- If the lifting rope of a manipulator breaks, its upright slide must not drop out of the guide. This part sits in the slide's top end and stops it.
- The slide is a square tube, 50.8 mm outside with a 4.76 mm wall. Datum: its axis and its top end.
- A 12 mm spring pin crosses the tube from side to side, 15 mm below the end.
- Two air hoses enter through the front wall, 23 mm below the end, and turn down inside the tube.
- The guide's top has a 54 mm square opening. In front of it, firm support lies from 27 to 50 mm from the axis, on both sides of a gap 31 mm wide.
- Behind the slide a guard stands 51 mm from the axis. Side plates stand 50.8 mm from it.
- A falling mass of 99 kg may drop up to 670 mm. The arm's give should limit the blow to about 13 kN.
- Yearly quantity: six.

The catch has to be wider than the guide's opening in at least one direction. At the front there is firm support, and at the back and sides moving parts pass close to guards and plates. The head therefore overhangs only forward, to 45 mm from the axis. Elsewhere it is flush with the tube.

The blow lands about 36 mm from the axis. In a head 50.8 mm wide and 10 mm thick, 13 kN acting 21 mm ahead of the legs gives about 320 MPa. That is only just below the yield of S355, so a drop test must confirm the force.

Two legs, each 30 × 8 mm and 28 mm deep, enter the tube with 0.24 mm of play at each side wall. The cross pin holds them, and the hoses pass between. Head and legs are milled from one bar, so no weld lies in the path of the blow.

The model, in CadQuery:

```python
"""Slide catch. It rests on the tube's end, z = 0, and overhangs at the front only; the hoses pass between its legs."""

import cadquery as cq

SLIDE, SLIDE_WALL, SLIDE_R, SLIDE_TOP = 50.8, 4.76, 6, 2110
CATCH_T, CATCH_REACH, CATCH_LEG, CATCH_PLAY = 10, 45, (30, 8, 28), 0.24
CATCH_PIN = (12, 50, 2.5)
CATCH_PIN_Z = 2095
CATCH_FORK = SLIDE - 2 * (SLIDE_WALL + CATCH_PLAY)

catch = (
    cq.Workplane("XY", origin=(-SLIDE / 2, 0, 0))
    .box(SLIDE / 2 + CATCH_REACH, SLIDE, CATCH_T, centered=(False, True, False))
    .edges("|Z")
    .fillet(SLIDE_R)
)
legs = (
    cq.Workplane("XY")
    .rarray(1, CATCH_FORK - CATCH_LEG[1], 1, 2)
    .rect(CATCH_LEG[0], CATCH_LEG[1])
    .extrude(-CATCH_LEG[2])
)
# the pin's hole along y, from side to side
pin_hole = (
    cq.Workplane("XZ", origin=(0, 0, CATCH_PIN_Z - SLIDE_TOP))
    .circle(CATCH_PIN[0] / 2)
    .extrude(SLIDE, both=True)
)

result = catch.union(legs).cut(pin_hole)
```
